A robot's plastic lid, about 2 kg with its touchscreen, opens 57° at its rear edge. This part stiffens it and joins it to hinge and gas spring.

Datum: the hinge axis at mid-width; sizes in mm.
- The lid's flat underside is 14 above.
- The lid's own rear wall hangs 30 to 34 ahead, down to 14 below. The part must pass under it.
- Fixed cheeks, 360 apart outside, carry 8 mm pins projecting 10 outward. Plain bushes, 10 outside, run on them.
- A fixed wall stands 16 to 19 ahead of the axis, from 14 below it upward. The part must pass it throughout the swing.
- The gas spring (100 N) acts outside the left cheek. Its M5 pin is 24 ahead and 46 below when shut.
- An emergency stop, barrel 22 across, passes through 131 ahead. Other buttons' nuts reach 74 ahead.
- The lid's centre of mass is 280 ahead.
- 400 a year.

The wall stands between hinge pin and lid, so a straight arm would hit it. Each arm drops from its pin and curves round beneath the wall, with a throat of 39 mm radius. The wall's lower edge is only 24 mm from the axis and stays inside that throat as the lid turns. The lid's own rear wall hangs in the throat too; its lower edge reaches 36 mm from the axis, which leaves 3 mm.

Plate and arms are one piece of 4 mm S235 steel, laser cut and folded twice. The plate, 371 × 85 mm, is bonded under the lid. Its rear edge, 86 mm ahead of the axis, clears the buttons' nuts. The stop button clamps through a 22.5 mm hole, so pressing it loads steel as well as plastic.

The lid's moment is 2 × 9.81 × 0.28 = 5.5 N m. This part's own 1.4 kg, about 105 mm ahead, adds 1.4 N m. If one 23 mm wide arm takes all 6.9 N m, that is 20 MPa. Holes of 10 mm seat the bushes; a 5.1 mm hole in the left arm takes the spring's pin, and its twin in the right arm stays empty.

The part in CadQuery (millimetres):

```python
"""Lid frame, drawn in its place in the robot: the hinge axis lies at y = 236, z = 1033; -y is ahead and +x left."""

import math
import cadquery as cq

WALL = 3                                # formed ABS covers
HEIGHT = 1050
STOP_Y = 105
PLATE = 4
PIN_HOLE = {6: 5.1, 8: 6.1}             # drilled for a shoulder screw, which a nut draws onto its shoulder
PIVOT_D = 8
LID_PIVOT = (236, 1033)
CHEEK_X = 180
STRUT_ARM = 52
STRUT_AT = 243


def sin(a):
    return math.sin(math.radians(a))


def cos(a):
    return math.cos(math.radians(a))


def side(x=0):
    """Sketch plane seen from the left: y, z; it extrudes to the left."""
    return cq.Workplane("YZ", origin=(x, 0, 0))


def polar(centre, r, angle):
    return centre[0] + r * cos(angle), centre[1] + r * sin(angle)


STRUT_TOP = polar(LID_PIVOT, STRUT_ARM, STRUT_AT)


def gooseneck(plane, pivot, inner, outer, start, end, boss):
    """An arm that leaves its pivot at the angle end, and curves round it to the angle start."""
    sector = [pivot, *(polar(pivot, 2 * outer, start + (end - start) * k / 3) for k in range(4))]
    return (
        plane.pushPoints([pivot]).circle(outer).circle(inner).extrude(PLATE)
        .intersect(plane.polyline(sector).close().extrude(PLATE))
        .union(
            plane.pushPoints([polar(pivot, (outer - boss) / 2, end)])
            .slot2D(outer + boss - 0.4, 2 * boss, end)
            .extrude(PLATE)
        )
    )


x, top = CHEEK_X + 1.5 + PLATE, HEIGHT - WALL

# folded strip across the top
frame = (
    cq.Workplane("XY", origin=(0, 107.5, top - 24))
    .box(2 * x, 85, 24, centered=(True, True, False))
    .edges("|Y and >Z").fillet(2 * PLATE)
)
inside = (
    cq.Workplane("XY", origin=(0, 107.5, top - 24))
    .box(2 * (x - PLATE), 85, 24 - PLATE, centered=(True, True, False))
    .edges("|Y and >Z").fillet(PLATE)
)
frame = frame.cut(inside)

# ears
ear = side(x - PLATE)
web = (
    ear.polyline([
        (65, top - 24), (150, top - 10), (186, top - 10),
        polar(LID_PIVOT, 42, 200), polar(LID_PIVOT, 58, 228), (150, top - 42),
    ])
    .close()
    .extrude(PLATE)
    .edges(cq.selectors.NearestToPointSelector((x - PLATE / 2, 186, top - 10))).fillet(8)
    .edges(cq.selectors.NearestToPointSelector((x - PLATE / 2, 150, top - 42))).fillet(30)
)
pins = (
    ear.pushPoints([LID_PIVOT]).circle((PIVOT_D + 2) / 2).extrude(PLATE)
    .union(ear.pushPoints([STRUT_TOP]).circle(PIN_HOLE[6] / 2).extrude(PLATE))
)
cheek = gooseneck(ear, LID_PIVOT, 39, 62, 196, 316, 10).union(web).cut(pins)
frame = frame.union(cheek).union(cheek.mirror("YZ"))

# hole for the stop
frame = frame.cut(cq.Workplane("XY", origin=(0, STOP_Y, top)).circle(22.5 / 2).extrude(-PLATE))

result = frame
```
